This is the shell round the brush motor on a cleaning robot, and it's also structure: the roller's driven end hangs on it. 300 a year, sprayed with water daily.

Datum: the middle of the end faces; x forward, z up. A cap closes one end, and a 68 mm long gear housing continues the other. Both meet you with four M5 screws at x=±25, z=±24 and two 4 mm dowels at (−29,−17) and (29,17). The cap's dowels are tight in the cap, the others tight in your part.

The motor is 57 across, on x=0.5, and shifts 1 mm fore and aft to tension a belt. It reaches 93 mm in. Cables need 15 more. The head leans 11 degrees nose down.

The roller's bristles sweep a 135 mm circle about x=103. Someone will lift the head by its far end: 300 N, 180 mm from the cap.

The section is the same from end to end, so it is an extruded 6063 profile, sawn, faced to 112 mm and powder coated, with the ends and their holes masked. The faced ends matter, as they keep the roller's bearing square.

The bore is a slot, 58 high and 60 wide, which lets the 57 mm motor shift by 1 mm either way. Outside it is 66 x 64, which leaves 2.5 to 3.5 mm between the bore and the flat faces. Its front is 2.5 mm from the bristles.

Four ports in the corners come out of the die at 4.2 mm, the core size of M5, so they only need tapping, 15 mm deep at each end. The lift makes 54 N m at the cap. Over 48 mm that is 0.56 kN for each of two screws.

Dowel holes are reamed in both ends. A 4 mm drain sits 6 mm ahead of the middle, since the lean puts the bore's lowest line there.

The model, in CadQuery:

```python
"""Motor housing. The origin lies on the roller's axis, 103 ahead of the brief's datum: x is forward, y is up, and z runs from the cap's end to the gear housing's."""

import math
import cadquery as cq

SIDES = (-1, 1)  # the two signs, for places on either side of a middle
PITCH = {5: 0.8}
CORE = {5: 4.2}
DRILL_POINT = 118
DOWEL_D, DOWEL_L, DOWEL_SLIP = 4, 12, 0.05  # ISO 2338 m6, in reamed holes: tight in one piece, slipping into the other
HEAD_H = 32
HEAD_FRONT, HEAD_REAR, HOUSING_R = -70, -136, 8
MOTOR_HOUSING_L = 112
HOUSING_X = (HEAD_FRONT + HEAD_REAR) / 2
HOUSING_PORTS = [(HOUSING_X + i * 25, j * 24) for i in SIDES for j in SIDES]
HOUSING_DOWELS = [(HOUSING_X + k * 29, k * 17) for k in SIDES]  # a pair in each joint of the housing
HOUSING_BORE, BELT_TRAVEL = 58, 1
HOUSING_DRAIN = (-97, 12, 4)  # at the bore's lowest line: x, from the housing's end, across
BELT_PITCH = 5
BELT_TEETH = 65
PULLEY_TEETH = 24
MOTOR_X = -(BELT_TEETH - PULLEY_TEETH) * BELT_PITCH / 2
TAP_DEPTH = 15


def dowel_hole(slip=0):
    """Reamed and blind, from the origin up."""
    r, depth = (DOWEL_D + slip) / 2, DOWEL_L / 2 + 2
    tip = r / math.tan(math.radians(DRILL_POINT / 2))
    return (
        cq.Workplane("XZ")
        .polyline([(0, 0), (r, 0), (r, depth), (0, depth + tip)])
        .close()
        .revolve(360, (0, 0), (0, 1))
    )


def housing_section():
    """One extruded profile serves both housings; its ports have the core size of M5."""
    return (
        cq.Workplane("XY")
        .moveTo(HOUSING_X, 0)
        .rect(HEAD_FRONT - HEAD_REAR, 2 * HEAD_H)
        .moveTo(MOTOR_X, 0)
        .slot2D(2 * BELT_TRAVEL + HOUSING_BORE, HOUSING_BORE)
        .pushPoints(HOUSING_PORTS)
        .circle(CORE[5] / 2)
    )


housing = (
    housing_section()
    .extrude(MOTOR_HOUSING_L)
    .edges("|Z and <X")
    .fillet(HOUSING_R)
    .edges("|Z and >X")
    .fillet(2)
)

# M5 threads in both ends of the ports
for z, way in ((0, 1), (MOTOR_HOUSING_L, -1)):
    housing = housing.cut(
        cq.Workplane("XY", origin=(0, 0, z)).pushPoints(HOUSING_PORTS).circle(5 / 2).extrude(way * TAP_DEPTH)
    )

# Dowel holes in both faced ends, and a drain
near_hole = dowel_hole(DOWEL_SLIP)
far_hole = dowel_hole().rotate((0, 0, 0), (1, 0, 0), 180)
for x, y in HOUSING_DOWELS:
    housing = housing.cut(near_hole.translate((x, y, 0)))
    housing = housing.cut(far_hole.translate((x, y, MOTOR_HOUSING_L)))

drain = (
    cq.Workplane("XZ", origin=(HOUSING_DRAIN[0], -HEAD_H, HOUSING_DRAIN[1]))
    .circle(HOUSING_DRAIN[2] / 2)
    .extrude(-(HEAD_H - HOUSING_BORE / 2 + 1))
)
housing = housing.cut(drain)

result = housing
```
